- Carries a short cross shaft in a robot's wrist, with a mitre gear inside and a belt pulley outside. Three identical ones per robot, 900 a year.
- Datum: a point on the cross shaft's axis, outward positive. In two of the three places it is the mitre gears' apex.
- Wrist wall: bore Ø55 mm, outer face at 68 mm. The bore's inner end is at 53 mm or deeper.
- Four M4 threads in that face on a Ø65 circle.
- Shaft bearings: Ø26 × 8 mm, at 30 to 38 and 64 to 72 mm.
- Between them a lip seal, Ø24 × 7 mm, on a Ø14 mm shaft keeps grease in.
- In one of the three places a bearing of 55 mm bore (33 to 42 mm) and a seal lip (42 to 50 mm) also run on the outside.
- Belt pull up to 420 N at 81 mm. IP67.

The belt pulls outside the bearings, so their spacing matters. With centres at 34 and 68 mm, the outer one sees 420 × (81 − 34) / (68 − 34) = 580 N, which suits so small a bearing.

The body is a plain 55 mm spigot from 30 to 68 mm, with a 4 mm flange, 74 mm across, for the four screws. Inside are two bearing seats, bored 0.01 mm under size, with the seal's pocket behind the inner one and a 20 mm waist between them.

One shape serves all three places. That fixes the O-ring: its groove is at 60 mm, inside the shallowest bore and clear of the bearing and seal lip that use the spigot in one place.

I turn it from 6061 bar and leave it bare. A seal lip can groove bare aluminium, so wear has to be tested in the one place where a lip runs on it.

CAD program (FreeCAD, mm):

```python
"""Cartridge."""

import math
import FreeCAD as App
import Part
from FreeCAD import Vector

CLEAR = {3: 3.4, 4: 4.5, 5: 5.5, 6: 6.6, 8: 9, 10: 11, 12: 13.5, 16: 17.5}
SMALL_FIT = 0.01


def polar(r, angle):
    return r * math.cos(math.radians(angle)), r * math.sin(math.radians(angle))


def circle(pcd, count, start=0):
    return [polar(pcd / 2, start + k * 360 / count) for k in range(count)]


NEAR_CHEEK = 68
SMALL_MITRE_END = 30
CARTRIDGE_D, CARTRIDGE_FLANGE_D, CARTRIDGE_END, CARTRIDGE_HOLES = 55, 74, NEAR_CHEEK + 4, circle(65, 4)
CARTRIDGE_RING_Z, SMALL_GROOVE = 60, (1.5, 2.65)  # depth and width for a 2 mm O-ring
CROSS_SEAL = (14, 24, 7)


def chamfered(profile):
    """The corners of a turned profile (diameter, z), with those that give a third size chamfered."""
    points = []
    for before, (d, z, *size), after in zip(profile[-1:] + profile[:-1], profile, profile[1:] + profile[:1]):
        if not size or not size[0]:
            points.append((d, z))
            continue
        for other in (before, after):
            share = size[0] / math.hypot((other[0] - d) / 2, other[1] - z)
            points.append((d + (other[0] - d) * share, z + (other[1] - z) * share))
    return points


def turn(profile):
    """Revolves (diameter, z) corners about the z axis; a third size is a chamfer."""
    points = [Vector(d / 2, 0, z) for d, z in chamfered(profile)]
    section = Part.Face(Part.makePolygon(points + points[:1]))
    return section.revolve(Vector(0, 0, 0), Vector(0, 0, 1), 360)


def ring(bore, d, start, end, edge=0):
    return [(bore, start), (d, start, edge), (d, end, edge), (bore, end)]


def pilot_groove(d, z):
    depth, width = SMALL_GROOVE
    return turn(ring(d - 2 * depth, d + 1, z - width / 2, z + width / 2))


CROSS_BEARINGS = (SMALL_MITRE_END, CARTRIDGE_END - 8)
CROSS_SEAT, CROSS_SEAL_Z = 26 - SMALL_FIT, CROSS_BEARINGS[0] + 8 + CROSS_SEAL[2] + 1
CARTRIDGE = [(CROSS_SEAT, SMALL_MITRE_END, 0.5), (CARTRIDGE_D, SMALL_MITRE_END, 1), (CARTRIDGE_D, NEAR_CHEEK), (CARTRIDGE_FLANGE_D, NEAR_CHEEK, 0.3), (CARTRIDGE_FLANGE_D, CARTRIDGE_END, 0.5), (CROSS_SEAT, CARTRIDGE_END, 0.5),
             (CROSS_SEAT, CROSS_BEARINGS[1]), (20, CROSS_BEARINGS[1]), (20, CROSS_SEAL_Z), (CROSS_SEAL[1], CROSS_SEAL_Z), (CROSS_SEAL[1], CROSS_BEARINGS[0] + 8, 0.3), (CROSS_SEAT, CROSS_BEARINGS[0] + 8)]
CARTRIDGE_SCREWS = [Part.makeCylinder(CLEAR[4] / 2, 5, Vector(x, y, CARTRIDGE_END), Vector(0, 0, -1)) for x, y in CARTRIDGE_HOLES]

cartridge = turn(CARTRIDGE)
cartridge = cartridge.cut(pilot_groove(CARTRIDGE_D, CARTRIDGE_RING_Z))
cartridge = cartridge.cut(CARTRIDGE_SCREWS)

result = cartridge
Part.show(result)
```
